A chest band of webbing, 25 mm wide and 1 mm thick, goes round the wearer's ribs. It tends to ride up or down when he bends. Design a small guide that holds it at its height, one for each side of the back.

Measure from the band's middle line. The band stands upright against a 0.5 mm nylon panel that is sewn to the vest; it touches the panel along its upper edge, and is 2.4 mm clear of it at the lower one. Your piece is fastened to that panel above and below the band. The ribs slope in by about 1 mm in 10 going down, which the band doesn't follow. The band must not be pinched. No lifting force passes through the guide, only the tug of the band as it is put on. It must not feel hard against the back of a chair. We need 40 a year.

A flat strip of polyester tape is enough for a tug by hand, and has nothing hard in it. I take it 10 mm wide and 0.5 mm thick, cut to length off the roll.

It spans 27 mm over the band from fold to fold, which leaves 1 mm beyond each edge, so the band can't wander. Over the next 3 mm on each side the tape comes down to the panel. There it ends in a foot of 8 mm for a bar tack.

Room beyond the edges alone doesn't keep the band free. A tape that lies on the band's face pinches it: there is no gap, and the rounded lower fold cuts 0.16 mm into the band's edge. So the stretch over the band stands 0.5 mm clear of its face, and the lower fold then passes the edge with more than 0.2 mm to spare. That takes 0.5 mm more tape: 5.3 + 27 + 3.1 = 35.4 mm between the feet. On the bench the band lies flat on the panel, so tack the tape down over a shim 27 mm wide and 2 mm thick, laid on the band, and pull the shim out afterwards. That leaves 4.3 + 27 + 4.3 = 35.6 mm, enough for the band to stand upright when worn.

The two feet aren't level. The ribs narrow downward while the band stays upright, so the lower foot lies deeper than the upper one. With both at one height, the lower tack would pull the panel out into a pucker.

The model, in CadQuery:

```python
"""Band loop. Bar-tacked on the side panel, over the chest band, whose face lies under z = 0."""

import math
import cadquery as cq

VEST_BODY = [(1060, 150, -106, 102, 2.6), (1270, 172, -128, 118, 2.6)]
WEB, KNIT, TAPE = 1, 0.5, 0.5                # webbing; the vest's knit; thin tape and ripstop
TIE_W = 10
MEDIUM = 25
CHEST_BAND_Z = 1180
BAND_LOOP_BEARING = 45
BAND_LOOP_GAP = 0.5                          # between the chest band's face and the loop, so that the band isn't pinched


def between(rows, z):
    """The section at height z, on the straight line between its neighbours."""
    a, b = next((pair for pair in zip(rows, rows[1:]) if z <= pair[1][0]), rows[-2:])
    return tuple(u + (v - u) * (z - a[0]) / (b[0] - a[0]) for u, v in zip(a, b))


def rim(row, bearing):
    """The point of a section that faces toward the bearing."""
    z, a, y0, y1, n = row
    q, b = n / (n - 1), (y1 - y0) / 2
    c, s = a * math.cos(math.radians(bearing)), b * math.sin(math.radians(bearing))
    reach = (abs(c) ** q + abs(s) ** q) ** (1 / q)
    return cq.Vector(math.copysign(a * (abs(c) / reach) ** (q - 1), c), (y0 + y1) / 2 + math.copysign(b * (abs(s) / reach) ** (q - 1), s), z)


def skin(rows, bearing, z, lift=0.0):
    """The plane that touches the body at that bearing and height: x runs round it, y up, z outward."""
    a, b = next((pair for pair in zip(rows, rows[1:]) if z <= pair[1][0]), rows[-2:])
    p, q = rim(a, bearing), rim(b, bearing)
    across = cq.Vector(-math.sin(math.radians(bearing)), math.cos(math.radians(bearing)), 0)
    normal = across.cross(q - p).normalized()
    return cq.Plane(p + (q - p) * ((z - p.z) / (q.z - p.z)) + normal * lift, across, normal)


def webbing(spots, width, ease=4.0, thickness=WEB):
    """A straight length of webbing or tape, as worn: its (y, z) spots joined by flats, with a soft fold at each inner one."""
    spots = [cq.Vector(y, z, 0) for y, z in spots]
    ways = [(b - a).normalized() for a, b in zip(spots, spots[1:])]

    def face(p, way, side):
        """The point of the tape's upper (1) or lower (-1) face beside a point of its middle."""
        return p.x - way.y * side * thickness / 2, p.y + way.x * side * thickness / 2

    folds = []
    for a, b, c, before, after in zip(spots, spots[1:], spots[2:], ways, ways[1:]):
        half = before.getAngle(after) / 2
        room = (min((b - a).Length, (c - b).Length) - 1.1 * thickness) / 2
        setback = min(room, ease, 400 * math.tan(half))
        radius = setback / math.tan(half)
        middle = b + (after - before).normalized() * (radius / math.cos(half) - radius)
        folds.append([(b - before * setback, before), (middle, (before + after).normalized()), (b + after * setback, after)])

    profile = cq.Workplane("YZ", origin=(-width / 2, 0, 0)).moveTo(*face(spots[0], ways[0], 1))
    for fold in folds:
        start, middle, end = [face(p, way, 1) for p, way in fold]
        profile = profile.lineTo(*start).threePointArc(middle, end)
    profile = profile.lineTo(*face(spots[-1], ways[-1], 1)).lineTo(*face(spots[-1], ways[-1], -1))
    for fold in reversed(folds):
        end, middle, start = [face(p, way, -1) for p, way in fold]
        profile = profile.lineTo(*start).threePointArc(middle, end)
    return profile.lineTo(*face(spots[0], ways[0], -1)).close().extrude(width)


BAND_IN = [(CHEST_BAND_Z + way * MEDIUM / 2, *between(VEST_BODY, CHEST_BAND_Z + MEDIUM / 2)[1:]) for way in (-1, 1)]
ON_BAND = KNIT / 2 + TAPE + WEB / 2

band_loop_place = skin(BAND_IN, BAND_LOOP_BEARING, CHEST_BAND_Z, ON_BAND + (WEB + TAPE) / 2)
low, high = (skin(VEST_BODY, BAND_LOOP_BEARING, CHEST_BAND_Z + way * (MEDIUM / 2 + 4), KNIT / 2 + 1.5 * TAPE) for way in (-1, 1))


def on_panel(pad, y):
    """The (y, z) in the loop's own frame of a spot on the side panel."""
    p = band_loop_place.toLocalCoords(pad.toWorldCoords((0, y, 0)))
    return p.y, p.z


spots = [
    on_panel(low, -8), on_panel(low, 0),
    (-MEDIUM / 2 - 1, BAND_LOOP_GAP), (MEDIUM / 2 + 1, BAND_LOOP_GAP),
    on_panel(high, 0), on_panel(high, 8),
]

result = webbing(spots, TIE_W, thickness=TAPE)
```
